This part fixes a robot arm to a workbench. The arm weighs about 19 kg with its hand, and a hard stop puts up to 232 Nm on its foot, tipping or twisting.

The foot is round, 149 mm across. All positions are from its centre. Four M8 x 20 screws come down through it on a 132 mm circle, at 45°, 135°, 225° and 315°, and reach 9 mm below its underside. Two 8 mm pins on the same circle, at 0° and 180°, fix its position.

The bench offers four M8 studs, 107 mm from the centre, at 28°, 152°, 182° and 332°. They take nuts with 16 mm washers, which a spanner must reach with the arm in place. The user wants to turn the arm a few degrees on the bench to line it up. The bench leaves 300 x 200 mm for it. We build 1,500 a year.

The arm must be adjustable on the bench but fixed on the plate. So the foot gets exact holes, and the bench gets slots.

Two curved slots, 10.5 mm wide on a 107 mm radius, span 64° each. The outermost studs stand 28° from the slots' middle, which leaves 4° of turning each way. The washers begin 99 mm from the centre, 24.5 mm clear of the foot, so a spanner fits.

The foot's screws reach 9 mm down, so I take 10 mm plate and tap it right through. Tipping over the long edge, 88 mm from the centre, 232 Nm pulls the farthest stud with only about 1,100 N.

The outline is a 260 mm disc cut down to 176 mm, which leaves nearly 18 mm of metal outside the slots. It is laser cut from 6061-T6, curved slots included. Then the threads are tapped and the pin holes reamed in one jig.

The model, in build123d:

```python
"""Table plate."""

from dataclasses import dataclass
from math import cos, radians, sin, tan
from build123d import *

PITCH = {2: 0.4, 3: 0.5, 4: 0.7, 6: 1, 8: 1.25}
DRILL_POINT = 140
TABLE_R, TABLE_WIDTH, TABLE_THICK, TABLE_SLOT_R, TABLE_SLOT, TABLE_ARC = 130, 176, 10, 107, 10.5, 64
BASE_BOLT_R = 66
BASE_BOLTS = (45, 135, 225, 315)
BASE_DOWELS = (0, 180)


def polar(r, angles):
    return [(r * cos(radians(a)), r * sin(radians(a))) for a in angles]


def level(z, up=1):
    return Plane(origin=(0, 0, z), x_dir=(1, 0, 0), z_dir=(0, 0, up))


def chamfered(points):
    """The corners of a closed outline; a third number is that corner's chamfer."""
    out = []
    for before, p, after in zip(points[-1:] + points, points, points[1:] + points[:1]):
        corner = Vector(p[:2])
        out += [corner + (Vector(q[:2]) - corner).normalized() * p[2] for q in (before, after)] if len(p) > 2 else [corner]
    return [(p.X, p.Y) for p in out]


def section(points, plane=Plane.XZ, rounds=()):
    """Half section (radius, height) of a round body; rounds: (radius, height, fillet) of corners to round."""
    face = Face(Wire.make_polygon(chamfered(points)))
    for r, z, radius in rounds:
        face = face.fillet_2d(radius, [face.vertices().sort_by_distance((r, z, 0))[0]])
    return plane.location * face


@dataclass
class Holes:
    """Like holes sunk into a face. kind: drill, tap, ream or flat (flat bottom); head: diameter and depth of a counterbore."""
    plane: Plane
    at: list
    d: float
    depth: float
    kind: str = "drill"
    head: tuple = ()
    fine: float = 0

    @property
    def pitch(self):
        return self.fine or PITCH[self.d]

    @property
    def pilot(self):
        """Diameter and full depth of the drilled hole."""
        if self.kind == "tap":
            return round(self.d - self.pitch + 0.01, 1), self.depth + 2.5 * self.pitch
        return (self.d - (0.2 if self.d <= 13 else 0.5), self.depth + 0.8) if self.kind == "ream" else (self.d, self.depth)


def hole_shapes(h):
    d, deep = h.pilot
    point = 0 if h.kind == "flat" else d / 2 / tan(radians(DRILL_POINT / 2))
    mouth = [(h.head[0] / 2, 0), (h.head[0] / 2, -h.head[1]), (h.d / 2, -h.head[1])] if h.head else [(h.d / 2, 0)]
    outline = [(0, 0), *mouth, (h.d / 2, -h.depth), (d / 2, -h.depth), (d / 2, -deep), (0, -deep - point)]
    shape = Solid.revolve(section(list(dict.fromkeys(outline))), 360, Axis.Z)
    return [h.plane.location * Pos(*at) * shape for at in h.at]


def sink(patterns):
    for h in patterns:
        add(hole_shapes(h), mode=Mode.SUBTRACT)


def table_plate_holes():
    top = level(TABLE_THICK)
    return [Holes(top, polar(BASE_BOLT_R, BASE_BOLTS), 8, TABLE_THICK + 2.5, "tap"), Holes(top, polar(BASE_BOLT_R, BASE_DOWELS), 8, TABLE_THICK + 1, "ream")]


def table_plate_outline():
    with BuildSketch() as plate:
        Circle(TABLE_R)
        Rectangle(3 * TABLE_R, TABLE_WIDTH, mode=Mode.INTERSECT)
        fillet([v for v in plate.vertices() if abs(v.Y) > 1], 6)
        for a in (0, 180):
            SlotArc(Edge.make_three_point_arc(*polar(TABLE_SLOT_R, (a - TABLE_ARC / 2, a, a + TABLE_ARC / 2))), TABLE_SLOT, mode=Mode.SUBTRACT)
    return plate.sketch


with BuildPart() as part:
    extrude(table_plate_outline(), TABLE_THICK)
    sink(table_plate_holes())

result = part.part
```
